Closes the bow end of a model submarine's dry cylinder. Owners take it off by hand for every charge.

- Datum: the tube's axis and the cap's wet face; depths run inward.
- Tube: 76 mm outside; its end lies 6 mm deep and is bored to 71 mm for 12 mm. Seal: O-ring 65 x 3.
- Two M3 tie rods, 28 mm to each side. Outside nuts, with heads of 12 mm, have 7.9 mm shanks 7 long, each with a 5.5 x 1.5 O-ring.
- Aerial post, 14 mm above the axis: the same shank and ring, 9 long, with a 10 mm head. A clip holds it from inside, 6 mm deep.
- The battery's end, 34 wide and from 8 to 27 mm below the axis, bears on the cap 17 mm deep.
- The owner pumps air in through a hose of 4 mm bore for a leak test at 0.3 bar. The hose then stays on the cap, and a plug in its end must shut it before every dive.
- Water to 2.5 m; 20 a year.

I turn the cap from acetal bar: it doesn't corrode, and it takes a smooth O-ring groove. The spigot is 70.7 mm across and 11 long. Its groove has a 66.2 mm root, which squeezes the ring by (3 - 2.4)/3 = 20%.

A cap with an O-ring needs something to pull, and a screwed-in handle would be one more leak. So a knob is turned on the cap itself, with a 10 mm neck, 12 long, for two fingers. It ends in a hose barb, bored through into the cylinder, so the leak test needs no further hole.

Shanks and post get 8 mm seats with lead-ins for their rings. The post's goes through the floor; the shanks' are 8 deep and stop short of the O-ring's groove, which starts 10 mm deep.

Behind the 6 mm floor the cap is hollowed to 44 mm. That bares the post's end for its clip and leaves a broad rim for the battery. The leak test's 119 N goes into the two nuts.

The part in build123d (millimetres):

```python
"""Front cap. It is pulled by its own knob, which ends in the barb for the test hose."""

from build123d import *

M3_CLEAR = 3.4
LEAD_IN = 0.5
CAP_FLANGE = 6
FRONT_SPIGOT_L = 11
TUBE_D = 76
CAP_SPIGOT_D, GROOVE_D, GROOVE_W, GROOVE_AT = 70.7, 66.2, 4, 4  # for an O-ring 65 x 3, squeezed 20%
FRONT_HOLLOW_D = 44
TIE_Y = 28
NUT_SEAT_D = 8
NUT_SEAT_L = 8
KNOB_NECK_D, KNOB_NECK_L, KNOB_D, KNOB_T = 10, 12, 16, 4  # knob and hose barb are turned on the front cap itself, so that nothing there can work loose
BARB_D = 4.8
BARB_L = 12
BARB_NOSE_L = 4
BARB_BORE = 2
KNOB_BORE = 4
HOSE_BORE = 4
POST_AT = (0, 14)
FROM_BASE = (Align.CENTER, Align.CENTER, Align.MIN)


def section(points):
    """The half section of a turned piece, from (radius, z) points."""
    with BuildSketch(Plane.XZ) as sketch:
        Polygon(*points, align=None)
    return sketch.sketch


def blind_hole(d, depth):
    """A drilled hole with its point, going down from z = 0."""
    with BuildPart() as hole:
        revolve(section([(0, 0), (0, -depth - 0.3 * d), (d / 2, -depth), (d / 2, 0)]), Axis.Z)
    return hole.part


TIE_HOLES = [(TIE_Y, 0), (-TIE_Y, 0)]


def cap_rim(spigot_l):
    """A cap's flange, spigot and O-ring groove, from the wet face at z = 0."""
    r, s, g, groove, end = TUBE_D / 2, CAP_SPIGOT_D / 2, GROOVE_D / 2, CAP_FLANGE + GROOVE_AT, CAP_FLANGE + spigot_l
    return [(r - 1, 0), (r, 1), (r, CAP_FLANGE), (s, CAP_FLANGE), (s, groove), (g, groove), (g, groove + GROOVE_W), (s, groove + GROOVE_W), (s, end - 1.5), (s - 0.6, end)]


FRONT_CAP_L = CAP_FLANGE + FRONT_SPIGOT_L
KNOB_TOP = KNOB_NECK_L + KNOB_T
BARB_TIP = KNOB_TOP + BARB_L
KNOB_PROFILE = [(HOSE_BORE / 2 - 0.2, -BARB_TIP), (BARB_D / 2, BARB_NOSE_L - BARB_TIP), (BARB_D / 2, -KNOB_TOP), (KNOB_D / 2 - 0.5, -KNOB_TOP), (KNOB_D / 2, 0.5 - KNOB_TOP), (KNOB_D / 2, 0)]
KNOB_GROOVES = [(-KNOB_NECK_L, 0, KNOB_NECK_D), (BARB_NOSE_L + 0.5 - BARB_TIP, -KNOB_TOP, HOSE_BORE)]  # the neck for two fingers and the barb's shank: from, to, diameter


def make_ring(bore, d, high, align=FROM_BASE):
    """A plain ring; here it is what is cut away round the knob's neck and the barb's shank."""
    with BuildPart() as ring:
        Cylinder(d / 2, high, align=align)
        Cylinder(bore / 2, high, align=align, mode=Mode.SUBTRACT)
    return ring.part


with BuildPart() as cap:
    revolve(section([(0, -BARB_TIP), *KNOB_PROFILE, *cap_rim(FRONT_SPIGOT_L), (FRONT_HOLLOW_D / 2, FRONT_CAP_L), (FRONT_HOLLOW_D / 2, CAP_FLANGE), (0, CAP_FLANGE)]), Axis.Z)
    for z0, z1, d in KNOB_GROOVES:
        with Locations((0, 0, z0)):
            add(make_ring(d, KNOB_D + 1, z1 - z0), mode=Mode.SUBTRACT)
    Hole(BARB_BORE / 2)
    with Locations((0, 0, CAP_FLANGE)):
        add(blind_hole(KNOB_BORE, CAP_FLANGE + KNOB_NECK_L), mode=Mode.SUBTRACT)
    with Locations(*TIE_HOLES):
        Hole(M3_CLEAR / 2)
    with Locations(*TIE_HOLES, POST_AT):
        Cylinder(NUT_SEAT_D / 2, NUT_SEAT_L, align=FROM_BASE, mode=Mode.SUBTRACT)
        Cone(NUT_SEAT_D / 2 + LEAD_IN, NUT_SEAT_D / 2, LEAD_IN, align=FROM_BASE, mode=Mode.SUBTRACT)

result = cap.part
```
